In a small servo, the motor's pinion drives this wheel, the first and fastest of the train. Heights are from the wheel's underside, in mm.
- Motor pinion: brass, 9 teeth, module 0.3, 20°, shifted outward by 0.4 module, full tooth thickness. Centres 8.72 apart; its teeth span z -1.3 to 1.1.
- The wheel is pressed on a knurled steel spigot, 2.84 across and 0.95 long, which enters from above. The spigot's shoulder rests on the wheel's top.
- A floor lies at z -0.4, and a bearing overhangs the rim at z 1.3. The wheel can float up by 0.15.
- Pinion torque 7.6 mN m at stall; wheel speed 2,750 rpm.
- The mesh must run free between moulded centres.
- Greased; 200,000 a year.

A plain disc does the job. With the bearing at z 1.3 and 0.15 of float, a thickness of 0.9 leaves 0.25 above the rim, and the spigot's 0.95 passes right through.

Tooth load is 7.6/1.35 = 5.6 N. Over 0.9 of face that is about 5.6/(0.9 x 0.3 x 0.4) = 52 MPa, easy for brass, which turns from bar and hobs quickly.

The wheel has 49 teeth, for a ratio of 5.4. They are shifted inward by 0.4 module to match the pinion's outward shift, so the pair keeps its plain centres. The 0.04 of backlash comes off this wheel, because the pinion comes with its full tooth thickness.

The bore is 2.8, a press of 0.04 on the knurl. Its top edge is chamfered 0.1 to start the spigot.

CAD program (CadQuery, mm):

```python
"""Wheel 1."""

import cadquery as cq
from math import acos, cos, pi, radians, sin, tan

# Involute spur teeth
MODULE = 0.3
COUNT = 49
SHIFT = -0.4
BACKLASH = 0.04
PRESSURE_ANGLE = 20

PITCH_D = MODULE * COUNT
TIP_D = MODULE * (COUNT + 2 + 2 * SHIFT)
ROOT_D = MODULE * (COUNT - 2.5 + 2 * SHIFT)

BREAK = 0.1  # chamfer on small turned edges
HUB_BORE_D = 2.8  # pressed on the spigot's 2.84 knurl
WHEEL_1_T = 0.9


def polar(r, angle):
    return r * cos(angle), r * sin(angle)


def tooth_outline():
    """A gear's section, with one tooth on +x."""
    alpha = radians(PRESSURE_ANGLE)
    base, root, tip = PITCH_D / 2 * cos(alpha), ROOT_D / 2, TIP_D / 2
    thickness = MODULE * (pi / 2 + 2 * SHIFT * tan(alpha)) - BACKLASH

    def half_angle(r):
        roll = acos(min(base / r, 1))
        return thickness / PITCH_D + tan(alpha) - alpha - tan(roll) + roll

    foot, step = max(base, root), 2 * pi / COUNT
    middle = (foot + tip) / 2
    outline = cq.Workplane("XY").moveTo(*polar(root, -half_angle(foot)))
    for at in (k * step for k in range(COUNT)):
        if foot > root:
            outline = outline.lineTo(*polar(foot, at - half_angle(foot)))
        outline = (
            outline
            .threePointArc(polar(middle, at - half_angle(middle)), polar(tip, at - half_angle(tip)))
            .threePointArc(polar(tip, at), polar(tip, at + half_angle(tip)))
            .threePointArc(polar(middle, at + half_angle(middle)), polar(foot, at + half_angle(foot)))
        )
        if foot > root:
            outline = outline.lineTo(*polar(root, at + half_angle(foot)))
        outline = outline.threePointArc(
            polar(root, at + step / 2), polar(root, at + step - half_angle(foot))
        )
    return outline.close()


wheel = (
    tooth_outline()
    .extrude(WHEEL_1_T)
    .faces(">Z")
    .workplane(origin=(0, 0, WHEEL_1_T))
    .hole(HUB_BORE_D)
    .edges(cq.selectors.NearestToPointSelector((0, 0, WHEEL_1_T)))
    .chamfer(BREAK)
)

result = wheel
```
